Please design the side plate of a lifting boom's arm. Two such plates, 100 mm apart between their middles, are welded into one arm. Measure from the pivot's centre, outward along the arm and up.
- Pivot: a boss of 90 mm diameter passes through.
- Tilt axis: 1,295 out, 113 up. Its bearing stands on a seat plate 160 mm long, whose underside lies 81 mm from that axis and slopes 30 degrees, outer end low.
- Lower cross beam: 80 wide, 120 high, centred 310 out, 30 down, welded to the flank. The lift cylinders hold the boom up here.
- Upper cross beam: its end pad, 110 wide and 150 high, centred 718 out, 25 down. This beam carries the tilt cylinder, on trunnions 720 out, 145 up. The cylinder's thrust causes the outward pull at the tilt axis and over half of the downward load there, and is taken up here.

At worst each plate takes 21 kN outward along the arm and 8 kN downward, both at the tilt axis. The boom works indoors among weld spatter. 180 a year.

Long, flat and loaded in its own plane, this is a laser-cut profile in 10 mm S355. Its top edge runs straight, 70 mm above the pivot, so that a plain strip can close the arm there.

Bending is greatest just outboard of the upper beam, 760 mm out: 8 kN x 535 mm + 21 kN x 142 mm = 7.3 kNm. The plate is 200 mm deep there, which gives 109 MPa, or 119 with the direct pull. The lower edge reaches its deepest point, 135 mm below the pivot's level, at 840 mm, and tapers from there both ways. Both beam ends then land fully on the flank. But a straight edge from the deepest point to the round end would leave only 2 to 6 mm of plate below the lower beam, too little for a fillet weld. So the edge bends at 260 mm, 100 mm below the pivot's level. That leaves at least 11 mm, room for a fillet of 8 mm leg, and costs nothing in a laser-cut profile.

At the tip the edge steps up and follows the 30 degree slope for 160 mm, so the seat plate rests on steel and not on weld alone. The round end has a 70 mm radius, which leaves 25 mm around the boss. The hole is 90.4 mm, so the boss slides through before welding.

The model, in build123d:

```python
"""Arm plate, drawn about the pivot's centre: outward along the arm is -x, up is +y."""

import math
from build123d import *

BOSS_D = 90
BOOM_L = 1300
BOOM_RISE = 5
ARM_T = 10
ARM_R = 70
ARM_KNEE = (-840, -135)
ARM_BELLY = (-260, -100)  # leaves room for the weld under the lower beam
ARM_NOSE = 52
SEAT_L, SEAT_T, SEAT_SLOPE = 160, 20, 30
BLOCK_T = 16


def polar(r, angle, about=(0, 0)):
    return about[0] + r * math.cos(math.radians(angle)), about[1] + r * math.sin(math.radians(angle))


def tangent(point, centre, r, hand):
    """Where a line from point touches a circle; hand 1 is counter-clockwise from the point."""
    bearing = math.degrees(math.atan2(point[1] - centre[1], point[0] - centre[0]))
    return polar(r, bearing + hand * math.degrees(math.acos(r / math.dist(point, centre))), centre)


TILT_AXIS = polar(BOOM_L, 180 - BOOM_RISE)
AXIS_HEIGHT = BLOCK_T + BOSS_D / 2
SEAT_MID = polar(AXIS_HEIGHT + SEAT_T, SEAT_SLOPE - 90, TILT_AXIS)
SEAT_REAR, SEAT_FRONT = polar(SEAT_L / 2, SEAT_SLOPE, SEAT_MID), polar(-SEAT_L / 2, SEAT_SLOPE, SEAT_MID)
ARM_STEP = polar((SEAT_REAR[1] - ARM_R) / math.cos(math.radians(SEAT_SLOPE)), SEAT_SLOPE - 90, SEAT_REAR)
ARM_CHIN, ARM_HEEL = polar(ARM_NOSE, SEAT_SLOPE - 90, SEAT_FRONT), tangent(ARM_BELLY, (0, 0), ARM_R, 1)

with BuildPart() as plate:
    with BuildSketch():
        with BuildLine():
            Polyline((0, ARM_R), ARM_STEP, SEAT_REAR, SEAT_FRONT, ARM_CHIN, ARM_KNEE, ARM_BELLY, ARM_HEEL)
            ThreePointArc(ARM_HEEL, (ARM_R, 0), (0, ARM_R))
        make_face()
        Circle(BOSS_D / 2 + 0.2, mode=Mode.SUBTRACT)
    extrude(amount=ARM_T, dir=(0, 0, 1))

result = plate.part
```
